In a sealed gripper this piece carries the finger outside and joins the guided jaw inside, through a wiper seal. Distances run outward from the inner joint face, along the jaw's axis.
- Inner jaw: two steel pads, 8 to 11.5 mm above and below the axis; a mortise 10 wide, 18 high, R2.7, 2.2 deep; an M6 thread on the axis, for an M6 × 18 screw that must reach at least 10 mm past the joint and clamps with 14 kN. An O-ring, 6 × 1.5, lies under the mortise.
- Wiper for a 28 mm shaft. Over the 8 mm stroke its lips touch from 0.7 to 12.4 mm.
- Finger: four M5 screws entering 6.4 mm, radius 9.5, at 0°, 90°, 180° and 270°; two 4 mm dowels, 8 mm deep, same radius, at 45° and 225°.
- Finger load 620 N, 82.5 mm below the axis.
- Coolant and chips outside; 1,500 a year.

Coolant rules out plain steel and the wiper wants a hard, smooth shaft, so I take stainless 420, turned, with its 28 mm surface induction hardened and ground.

The lips set the length. They reach 12.4 mm; 0.4 mm of spare surface and a 0.7 mm lead-in for fitting the wiper make 13.5 mm. The inner edge has only a 0.3 mm chamfer, so the lips stay on ground metal there too.

A tenon of 9.88 × 17.88 mm, 2 mm high, drops into the mortise and keeps the finger upright until the screw is tight. The M6 head is sunk 6.3 mm, so the finger's seat stays flat and the screw reaches 10.8 mm past the joint.

The M5 threads and dowel holes are blind, with over 4 mm of metal behind them, so no coolant can creep through. Between the head's bore and the threads remain 1.75 mm.

CAD program (FreeCAD, mm):

```python
"""Round jaw."""

import math
import FreeCAD as App
import Part
from FreeCAD import Vector

LEAD_IN = 0.3
PITCH = {2: 0.4, 3: 0.5, 4: 0.7, 5: 0.8, 6: 1}  # ISO 261 coarse threads
CLEAR = {3: 3.4, 4: 4.5, 5: 5.5, 6: 6.6}  # ISO 273 medium holes
RUN_OUT = 2  # pitches of core hole under a blind thread
REAM_STOCK, REAM_ROOM = 0.2, 0.8  # the drilled hole under a reamed one is so much smaller and deeper
JOINT_R = 41
TENON_W, TENON_L, TENON_T, TENON_CORNER, TENON_PLAY = 10, 18, 2, 2.7, 0.12  # its long flanks clock the round jaw; the mortise stays as hardened
JAW_HEAD_DEPTH = 6.3
HEAD_BORE_D = 10.5
ROUND_D = 28
ROUND_LEAD = (0.4, 0.7)  # radial and axial, for the wiper
FINGER_R = 54.5
ROUND_L = FINGER_R - JOINT_R
ROOT_SCREW_R = 9.5
ROOT_THREAD = 7.7
ROOT_PIN_D = 4
ROOT_PIN_IN_JAW = 8
ROOT_PIN_ANGLES = (45, 225)


def polar(r, angle):
    a = math.radians(angle)
    return Vector(r * math.cos(a), r * math.sin(a), 0)


ROOT_SCREWS = [polar(ROOT_SCREW_R, a) for a in (0, 90, 180, 270)]
ROOT_PINS = [polar(ROOT_SCREW_R, a) for a in ROOT_PIN_ANGLES]


def hole(p, d, depth, mouth=0):
    tools = [Part.makeCylinder(d / 2, depth, p + Vector(0, 0, ROUND_L - depth))]
    if mouth:
        tools.append(Part.makeCone(d / 2, d / 2 + mouth, mouth, p + Vector(0, 0, ROUND_L - mouth)))
    return tools


def core_depth(size, thread):
    return thread + RUN_OUT * PITCH[size]


def tapped(p, size, thread):
    return hole(p, size - PITCH[size], core_depth(size, thread)) + hole(p, size, thread)


def reamed(p, d, depth):
    return hole(p, d - REAM_STOCK, depth + REAM_ROOM) + hole(p, d, depth, LEAD_IN)


radius = ROUND_D / 2
lead_z = ROUND_L - ROUND_LEAD[1]
foot = Part.makeCone(radius - LEAD_IN, radius, LEAD_IN)
barrel = Part.makeCylinder(radius, lead_z - LEAD_IN, Vector(0, 0, LEAD_IN))
lead = Part.makeCone(radius, radius - ROUND_LEAD[0], ROUND_LEAD[1], Vector(0, 0, lead_z))

width, length = TENON_W - TENON_PLAY, TENON_L - TENON_PLAY
tenon = Part.makeBox(width, length, TENON_T, Vector(-width / 2, -length / 2, -TENON_T))
tenon = tenon.makeFillet(TENON_CORNER, [e for e in tenon.Edges if abs(e.CenterOfMass.z + TENON_T / 2) < 1e-4])
tenon = tenon.makeChamfer(LEAD_IN, [e for e in tenon.Edges if abs(e.CenterOfMass.z + TENON_T) < 1e-4])

jaw = foot.multiFuse([barrel, lead, tenon]).removeSplitter()

center = Vector(0, 0, 0)
holes = hole(center, CLEAR[6], ROUND_L + TENON_T)
holes += hole(center, HEAD_BORE_D, JAW_HEAD_DEPTH)
for p in ROOT_SCREWS:
    holes += tapped(p, 5, ROOT_THREAD)
for p in ROOT_PINS:
    holes += reamed(p, ROOT_PIN_D, ROOT_PIN_IN_JAW)

result = jaw.cut(holes).removeSplitter()
Part.show(result)
```
